This line takes oil from a valve block to the left cylinder of a press brake, to lift the ram.

Datum: the tube's seat in the valve block's fitting; x to the right, y backward, z up.

- Start: 0, 0, 0. The tube leaves upward, and the union nut covers its first 19 mm.
- End: seat at −1,772, −184, −422, entered from above.
- Both fittings take 18 mm tube with cutting rings.
- Two clips for 18 mm tube hold it at x = −806 and −1,286, both at y = −34, z = 71, running along x.
- Another 18 mm tube lies 62 mm below the clips. Beside the end fitting, a cover's inner face stands at x = −1,795.
- Flow 44 l/min; pressure up to 210 bar.
- 40 needed a year.

The fittings settle the outside at 18 mm, which leaves the wall to choose. With 2 mm the bore is 14 mm and the oil runs at 4.8 m/s, fair for a short pressure line. Hoop stress at 210 bar is 21 × 18 / (2 × 2) = 95 N/mm², well inside what seamless S235 tube stands.

The route rises 71 mm to the clips' height, slants forward to their line, runs straight through both, slants forward again and drops into the end fitting. That takes four bends, all of 36 mm radius, twice the outside diameter, so one bending tool makes the whole tube. At the start 35 mm stays straight before the first bend, which leaves 16 mm beyond the nut.

The drop passes 14 mm inside the cover. One piece, with no joint between the fittings, has only its two ends to leak.

The part in FreeCAD (millimetres):

```python
"""Rod tube left."""

import math
import FreeCAD as App
import Part
from FreeCAD import Vector

BETWEEN_FRAMES = 3200
SIDE_T = 50
FRAME_TOP = 2535
SIDE_X = (BETWEEN_FRAMES + SIDE_T) / 2  # middle of a side frame, and the cylinder's axis
CYL_Z = 1915
CYL_W = 254
HOLD_T = 52
HOLD_Y = (-80, 90)
HOLD_Z = (25, 235)
HOLD_X = (CYL_W + HOLD_T) / 2
HOLD_TUBE_OUT = 6  # the tube stands this far outside the holding block's middle, so that a spanner on its nut swings clear of the cylinder
HOLD_TUBE_X = HOLD_X + HOLD_TUBE_OUT
LINE_D = 18
LINE_WALL = 2
LINE_R = 36
LINE_Y = 88
ROD_LINE_Z = 2655
ROD_LINE_KNEE = 170
BANJO_T = 36
BANJO_SEAT = 25
FITTING_SEAT = 12
MANIFOLD_Y = 320
MANIFOLD_L = 360
MANIFOLD_FRONT = MANIFOLD_Y - MANIFOLD_L / 2
ROD_PORT_X = (-12, 115)
LOW = 24
SIDE_PORT = 18.3  # from the holding block's front face back to the middle of the tube's port
ROD_LINE_Y = HOLD_Y[0] + SIDE_PORT


def rod_line(side):
    """From the manifold along the posts and down outside the cylinder to its holding block."""
    x, y, drop = ROD_PORT_X[side > 0], MANIFOLD_FRONT - BANJO_T / 2, side * (SIDE_X + HOLD_TUBE_X)
    return [Vector(x, y, FRAME_TOP + LOW + BANJO_SEAT), Vector(x, y, ROD_LINE_Z), Vector(x + side * ROD_LINE_KNEE, LINE_Y, ROD_LINE_Z),
            Vector(drop - side * ROD_LINE_KNEE, LINE_Y, ROD_LINE_Z), Vector(drop, ROD_LINE_Y, ROD_LINE_Z), Vector(drop, ROD_LINE_Y, CYL_Z + HOLD_Z[1] + FITTING_SEAT)]


points = rod_line(-1)
d = LINE_D
wall = LINE_WALL
r = LINE_R

points = [at - points[0] for at in points]
edges = []
start = points[0]
for a, b, c in zip(points, points[1:], points[2:]):
    before, after = (b - a).normalize(), (c - b).normalize()
    half = before.getAngle(after) / 2
    setback = r * math.tan(half)
    bend_start = b - before * setback
    bend_middle = b + (after - before).normalize() * (r / math.cos(half) - r)
    bend_end = b + after * setback
    edges.append(Part.LineSegment(start, bend_start).toShape())
    edges.append(Part.Arc(bend_start, bend_middle, bend_end).toShape())
    start = bend_end
edges.append(Part.LineSegment(start, points[-1]).toShape())
path = Part.Wire(edges)

outer = Part.Wire(Part.makeCircle(d / 2, points[0], points[1]))
inner = Part.Wire(Part.makeCircle(d / 2 - wall, points[0], points[1]))
tube = path.makePipeShell([outer], True, False)
bore = path.makePipeShell([inner], True, False)

result = tube.cut(bore)
Part.show(result)
```
